Design the floor of a withdrawable circuit breaker's cradle, 2,000 a year, indoors: x counts from the cradle's middle, y from the side plates' front edge, and the floor lies 3 mm above the shelf on the side plates' feet, whose inner bends start at x ±153, and on a front angle whose upright ends at y 17. On the upright's rear face, press nuts 7.9 mm wide and 2 mm high sit at x -144.5/-74.5/144.5, their middles 8.5 mm above the shelf. Screws meet the floor at these x, y: M8 for the shelf ±141, 60/210; M4 for the feet ±139, 42/223; M4 for the angle -110/-24/-10/74/88/120, 23.5; M5 for a racking block 23/47, 102/143; M5 for shaft bearings ±139, 113/147; M4 for two ramps -16, 54/70 and 24, 70/82. In a fault the bearings push forward with 10 kN in all; cooling air must enter near the rear, but no 12.5 mm probe, and the opening below the rear wall, which starts 35.5 mm above the shelf at y 235, must be shut.

One sheet with one pattern of holes places the sides, the angle and the racking drive to each other. It is 3 mm galvanised steel, laser cut and bent, as 2,000 a year don't pay for a large press tool. At 306 mm wide it ends where the feet's inner bends begin, so it lies flat on them. The rear edge turns up to 35.5 mm above the shelf and shuts the opening under the rear wall.

Two M5 screws a side take 5 kN: 5,000 / (2 x 5 x 3) = 167 MPa on the holes' edges, even if the foot below carries nothing. The M4 holes are 5.4 mm, for press nuts. The two at y 223 end 2.8 mm before the rear bend, less than the sheet's thickness, and bending would pull them oval: so they are cut at 4 mm and drilled to 5.4 mm after bending. Their nuts are pressed in last, from above, where a 12 mm punch clears the upturned edge. The press nuts stand only 2 mm high, so the ramps' nuts fit into the 3 mm under the floor, where no spanner reaches.

Twelve slots, 8 x 40 mm, let in air through about 3,700 mm² and stop the probe, but only if the shelf is open below them. On a closed shelf the air must come from the rear between the feet, which stand 256 mm apart, through 256 x 3 = 768 mm². So the shelf needs an opening from x -114 to 114 and y 181 to 221. The front edge has three notches, 10 mm wide and 3 mm deep, which clear the press nuts on the angle.

CAD program (CadQuery, mm):

```python
"""Floor. z counts from its underside, 3 mm above the shelf."""

import cadquery as cq


def spaced(count, pitch, middle=0):
    return [middle + (k - (count - 1) / 2) * pitch for k in range(count)]


SIDES = (-1, 1)
SHEET = 3  # steel plates, and their inner bend radius
CLEAR = {3: 3.4, 4: 4.5, 5: 5.5, 6: 6.6, 8: 9}  # clearance holes
CLINCH = {4: 5.4, 5: 6.4}  # holes for self-clinching nuts
POLE_PITCH = 70
POLES = spaced(4, POLE_PITCH)
MID = POLES[2]  # the racking block's middle
HALF_W = 159
INNER = HALF_W - SHEET
BACK_Y, BACK_Z = 235, (35.5, 285)
MOUNT_HOLES = [(141, 60), (141, 210)]  # for M8 into the switchboard's shelf
FLOOR_SCREWS = [(139, 42), (139, 223)]  # at y 223: cut at 4, and drilled to 5.4 after bending
ANGLE_Y = 14
ANGLE_SCREWS = [(x, 23.5) for x in (-110, -24, -10, 74, 88, 120)]
BEAM_SCREW_X = (-144.5, -74.5, 144.5)
CROSS_SHAFT = (130, 23)
FORK_Y = (96, 108)
RACKING_BLOCK_END = 149
RACKING_BLOCK_SCREWS = [(x, y) for x in spaced(2, 24, MID) for y in (sum(FORK_Y) / 2, RACKING_BLOCK_END - 6)]
PILLOW_X = 139
PILLOW_SCREWS = [(PILLOW_X, CROSS_SHAFT[0] + s * 17) for s in SIDES]
RAMP_SCREWS = [(-16, 54), (-16, 70)]
DISCHARGE_RAMP_SCREWS = [(24, 70), (24, 82)]


def both_sides(points):
    return [(s * x, y) for s in SIDES for x, y in points]


front = ANGLE_Y + SHEET
back = BACK_Y - 2 + SHEET / 2  # outer face of the upturned flange
top = BACK_Z[0] - SHEET

# floor plate with its rear edge bent up
floor = (
    cq.Workplane("YZ")
    .moveTo(front, 0)
    .lineTo(back - 2 * SHEET, 0)
    .tangentArcPoint((back, 2 * SHEET), relative=False)
    .lineTo(back, top)
    .lineTo(back - SHEET, top)
    .lineTo(back - SHEET, 2 * SHEET)
    .tangentArcPoint((back - 2 * SHEET, SHEET), relative=False)
    .lineTo(front, SHEET)
    .close()
    .extrude(INNER - SHEET, both=True)
)

# screw holes
for d, points in (
    (CLEAR[8], both_sides(MOUNT_HOLES)),
    (CLINCH[4], both_sides(FLOOR_SCREWS) + ANGLE_SCREWS + RAMP_SCREWS + DISCHARGE_RAMP_SCREWS),
    (CLEAR[5], both_sides(PILLOW_SCREWS) + RACKING_BLOCK_SCREWS),
):
    floor = floor.cut(cq.Workplane("XY").pushPoints(points).circle(d / 2).extrude(SHEET))

# notches for the press nuts on the angle
notches = (
    cq.Workplane("XY")
    .pushPoints([(x, front) for x in BEAM_SCREW_X])
    .rect(10, 6)
    .extrude(SHEET)
    .edges("|Z")
    .fillet(1)
)
floor = floor.cut(notches)

# cooling air
slots = (
    cq.Workplane("XY")
    .pushPoints([(x, 185 + 32 / 2) for x in spaced(12, 20)])
    .slot2D(32 + 8, 8, 90)
    .extrude(SHEET)
)
result = floor.cut(slots)
```
